A moulded household plug to CEE 7/7 needs its two live contacts, so 60,000 a year. Each carries 16 A at 230 V for hours.

Measured from the plug's face, the contact stands 19 mm out, 4.8 mm in diameter, and must find its way into a socket. Behind the face, a glass-filled plastic carrier is moulded round it, from 0.5 to 7 mm deep; the plastic there is about 9.6 mm across. The carrier's rear rim is at 21 mm. A 2.5 mm² stranded core is joined to the contact behind that rim, where a tool can reach, and a hood closes the space at 37.5 mm.

Someone may pull the plug out by its cord with 100 N. Count on 50 N for each contact, trying to draw it out of the carrier. Nor may the contact turn in the carrier. The plug cuts off at 85 °C.

The socket fixes the front of this pin; the rest must hold it in the carrier and take the core. A slim round part at 60,000 a year suits cold heading, which wastes no metal. Brass C260 upsets well and conducts well enough, and nickel plating protects the contact face.

The tip is rounded by 1.8 mm to lead into the socket. A collar 7 mm across lies 3 to 5 mm behind the face, within the plastic. A 50 N pull bears on π/4 x (7² - 4.8²) = 20.4 mm², less 2.5 mm² for the grooves of its knurl, so 17.9 mm², or 2.8 MPa. Its metal equals 4.0 mm of 4.8 mm wire, less than one diameter, so it gathers without buckling.

A smooth, round collar would leave nothing to key the pin against turning in the plastic. It is therefore headed to 6.8 mm, and a straight knurl of 28 grooves, 0.8 mm in pitch and 0.3 mm deep, is rolled over its full 2 mm and raises it to 7 mm. The plastic in the grooves measures 28 x 0.58 x 2 = 32 mm² at its root. At a cautious 10 MPa in shear, 3.5 mm from the axis, it holds 1.1 N·m, far more than a 2.5 mm² stranded core can pass on.

The tail is 4 mm across and ends at 28 mm. Its bore, 2.4 mm wide and 6 deep, starts 1 mm behind the carrier's rim, so crimping jaws reach all of it. The barrel's ring there is 8 mm², or 2 A/mm² at 16 A.

CAD program (CadQuery, mm):

```python
"""Pin."""

import cadquery as cq

PIN_D = 4.8
PIN_L = 19
PIN_COLLAR = (7, 3, 5)
PIN_KNURL = (28, 0.3)  # grooves round the collar and their depth, against turning
PIN_TAIL = 28
PIN_TIP, PIN_CRIMP = 1.8, (4, 2.4, 6)  # the crimp barrel stands clear behind the carrier


def turned(*profile):
    """A solid of revolution about z from (diameter, z) corners."""
    return (
        cq.Workplane("XZ")
        .polyline([(d / 2, z) for d, z in profile])
        .close()
        .revolve(360, (0, 0), (0, 1))
    )


(collar, z0, z1), (barrel, bore, deep) = PIN_COLLAR, PIN_CRIMP
pin = turned((0, -PIN_L), (PIN_D, -PIN_L), (PIN_D, z0), (collar, z0), (collar, z1), (barrel, z1), (barrel, PIN_TAIL),
             (bore, PIN_TAIL), (bore, PIN_TAIL - deep), (0, PIN_TAIL - deep))
pin = pin.edges("<Z").fillet(PIN_TIP)

# the knurl's cutters run past both ends of the collar and touch nothing else
grooves, depth = PIN_KNURL
pin = pin.cut(cq.Workplane("XY").polarArray(collar / 2, 0, 360, grooves).polygon(4, 2 * depth).extrude(PIN_TAIL))

result = pin
```
